A chemical-line elbow needs 60,000 union nuts a year, tightened by gloved hand or an ordinary spanner to 1.5 N·m at most. Each slides along a 12.7 mm tube, fits over its flared end, up to 16.3 mm across, and screws onto a 3/4-20 UNEF male thread, where it clamps the flare's step with up to 730 N.

Measure from the nut's open end as it rests on the elbow's 22 mm stop collar. The male thread then reaches 13.6 mm in. The elbow's conical seat, 30° from a plane across the axis and 10.8 to 13.1 mm in diameter, has its apex 31.22 mm in; leave 0.3 mm to it, measured square to the cone. The flare's wall is 1.35 to 1.57 mm. An identical nut sits at right angles, the two axes crossing 13.4 mm in front of the open end. Expect acid and ammonia splashes and 150 °C.

Acid, ammonia and 150 °C together point to PFA, injection moulded around a threaded core that unscrews. Eighteen flutes, open toward the mouth, hold the nut while the core turns, and later give the hand its grip.

The 29.2 mm barrel would hit the neighbouring nut before reaching the collar, so it ends in a tapered lip, 26.5 mm across. Inside, a lead-in one pitch deep squares the nut on the male thread. The thread runs on to 23.5 mm, over the flare, because a smooth chamber that long would leave a 6.3 mm wall. Its crests, at 17.7 mm, still clear the flare.

A short 16.6 mm chamber backs the flare's knee. The clamping cone lies at 30°, parallel to the seat, and is rounded into a straight 12.95 mm passage, 0.25 mm over the tube. The hexagon is 24 mm across flats; six pockets thin it to a shell of 1.2 to 1.3 mm, with a web to each corner.

The part in CadQuery (millimetres):

```python
"""Nut; heights run from its open end. Only COLLAR_TO, TIP_AT and SEAT_APEX, the elbow's collar, tip and seat apex, run from where its two axes cross."""

from math import cos, radians, sin, tan
import cadquery as cq

THREAD_D = 19.05
PITCH = 1.27
THREAD_CHAMFER = 0.9  # height of the cone from thread to chamber
LEAST_GAP = 0.3  # between clamping cone and seat, with the nut on the collar
BORE_D = 9.5  # the elbow's, where its axes cross, its narrowest: full bore for 1/2 x 3/8 in tube
COLLAR_TO = 13.4
TIP_AT = 41.5
TIP_LAND = 0.3
SEAT_ANGLE = 30  # of the elbow's seat, from a plane across the axis; steeper, it would wedge the elbow's end shut
SLIDE_DRAFT = 0.5  # of the elbow's bore, which widens toward its tip
NUT_L = 39
BARREL_D = 29.2
BARREL_L = 26
BARREL_ROUND = 2
LIP_D = 26.5
LIP_L = 1.5
LIP_ROUND = 0.6
FLUTES = 18
FLUTE_W = 2.8
FLUTE_DEPTH = 0.7
FLUTE_TO = 22
HEX_AF = 24  # for a 24 mm spanner
HEX_TO = 35.5
HEX_WALL = 1.3
SPOKE_W = 1.3
POCKET_DEPTH = 6
POCKET_R = 0.5
SLEEVE_D = 16.4
PASSAGE_D = 12.95  # clears 1/2 in tube by 0.25; straight, as the core is screwed out of it
MOUTH_D = 19.5  # a plain lead-in, one pitch deep, squares the nut before its thread takes
NUT_THREAD_TO = 23.5  # runs on over the flare, which thins the barrel's wall
CHAMBER_D = 16.6  # backs the flare's knee
CHAMBER_ROUND = 2  # follows the flare over the seat's round
EDGE_ROUND = 0.4  # from clamping cone to passage
NUT_DRAFT = 0.6
SLIDE_TAPER = tan(radians(SLIDE_DRAFT))
NUT_TAPER = tan(radians(NUT_DRAFT))
CREST_AT = BARREL_L - BARREL_ROUND  # the barrel is widest here
SEAT_SLOPE = tan(radians(SEAT_ANGLE))
TIP_R = BORE_D / 2 + TIP_AT * SLIDE_TAPER + TIP_LAND
SEAT_APEX = TIP_AT + TIP_R * SEAT_SLOPE
CLAMP_APEX = SEAT_APEX - COLLAR_TO + LEAST_GAP / cos(radians(SEAT_ANGLE))

rib_r = BARREL_D / 2 - (CREST_AT - LIP_L) * NUT_TAPER
floor_r = BARREL_D / 2 - FLUTE_DEPTH
lip = (LIP_D / 2, 0)
shoulder = (BARREL_D / 2 + BARREL_ROUND * NUT_TAPER, BARREL_L)
chamber_from = NUT_THREAD_TO + THREAD_CHAMFER
roof_at = CLAMP_APEX - CHAMBER_D / 2 * SEAT_SLOPE
roof = (CHAMBER_D / 2, roof_at)
edge = (PASSAGE_D / 2, CLAMP_APEX - PASSAGE_D / 2 * SEAT_SLOPE)


def hex_corners(across_flats):
    """Corners of a hexagon, the first on +x."""
    r = across_flats / 2 / cos(radians(30))
    return [(r * cos(radians(a)), r * sin(radians(a))) for a in range(0, 360, 60)]


# Barrel with its tapered lip and rounded shoulder
nut = (
    cq.Workplane("XZ")
    .polyline(
        [
            (0, 0),
            lip,
            (floor_r - (FLUTE_TO - LIP_L) * NUT_TAPER, LIP_L),
            (rib_r, LIP_L),
            shoulder,
            (0, BARREL_L),
        ]
    )
    .close()
    .revolve(360, (0, 0, 0), (0, 1, 0))
    .faces(">Z")
    .edges()
    .fillet(BARREL_ROUND)
    .faces("<Z")
    .edges()
    .fillet(LIP_ROUND)
)

# Grip flutes, open toward the lip
flute_end = FLUTE_W / 2 + FLUTE_TO * NUT_TAPER
flute = (
    cq.Workplane("YZ", origin=(-BARREL_D / 2, 0, 0))
    .polyline(
        [
            (-flute_end, 0),
            (flute_end, 0),
            (FLUTE_W / 2, FLUTE_TO),
            (-FLUTE_W / 2, FLUTE_TO),
        ]
    )
    .close()
    .extrude(FLUTE_W / 2, both=True)
    .cut(cq.Solid.makeCone(floor_r - FLUTE_TO * NUT_TAPER, floor_r, FLUTE_TO))
)
for i in range(FLUTES):
    nut = nut.cut(flute.rotate((0, 0, 0), (0, 0, 1), i * 360 / FLUTES))

# Hexagon and sleeve
hexagon = (
    cq.Workplane("XY", origin=(0, 0, CREST_AT))
    .polyline(hex_corners(HEX_AF))
    .close()
    .extrude(HEX_TO - CREST_AT, taper=NUT_DRAFT)
)
sleeve = (
    cq.Workplane("XY", origin=(0, 0, HEX_TO))
    .circle(SLEEVE_D / 2)
    .extrude(NUT_L - HEX_TO, taper=NUT_DRAFT)
)
nut = nut.union(hexagon).union(sleeve)

# Six pockets leave a shell and a spoke to each corner
pocket_corners = hex_corners(HEX_AF - 2 * HEX_WALL)
pockets = (
    cq.Sketch()
    .polygon(pocket_corners + pocket_corners[:1])
    .circle(SLEEVE_D / 2, mode="s")
    .parray(HEX_AF / 2, 0, 360, 6)
    .rect(HEX_AF / 2, SPOKE_W, mode="s")
    .reset()
    .vertices()
    .fillet(POCKET_R)
    .reset()
)
nut = nut.cut(
    cq.Workplane(cq.Plane((0, 0, HEX_TO), (1, 0, 0), (0, 0, -1)))
    .placeSketch(pockets)
    .extrude(POCKET_DEPTH, taper=NUT_DRAFT)
)

# Lead-in, thread, flare chamber and clamping cone, behind the tube passage
room = (
    cq.Workplane("XZ")
    .polyline(
        [
            (0, 0),
            (MOUTH_D / 2, 0),
            (THREAD_D / 2, PITCH),
            (THREAD_D / 2, NUT_THREAD_TO),
            (CHAMBER_D / 2 + (roof_at - chamber_from) * NUT_TAPER, chamber_from),
            roof,
            edge,
            (PASSAGE_D / 2, NUT_L),
            (0, NUT_L),
        ]
    )
    .close()
    .revolve(360, (0, 0, 0), (0, 1, 0))
)
room = (
    room.edges("%CIRCLE")
    .filter(lambda e: abs(e.Center().z - roof[1]) < 0.01)
    .fillet(CHAMBER_ROUND)
)
room = (
    room.edges("%CIRCLE")
    .filter(lambda e: abs(e.Center().z - edge[1]) < 0.01)
    .fillet(EDGE_ROUND)
)

result = nut.cut(room)
```
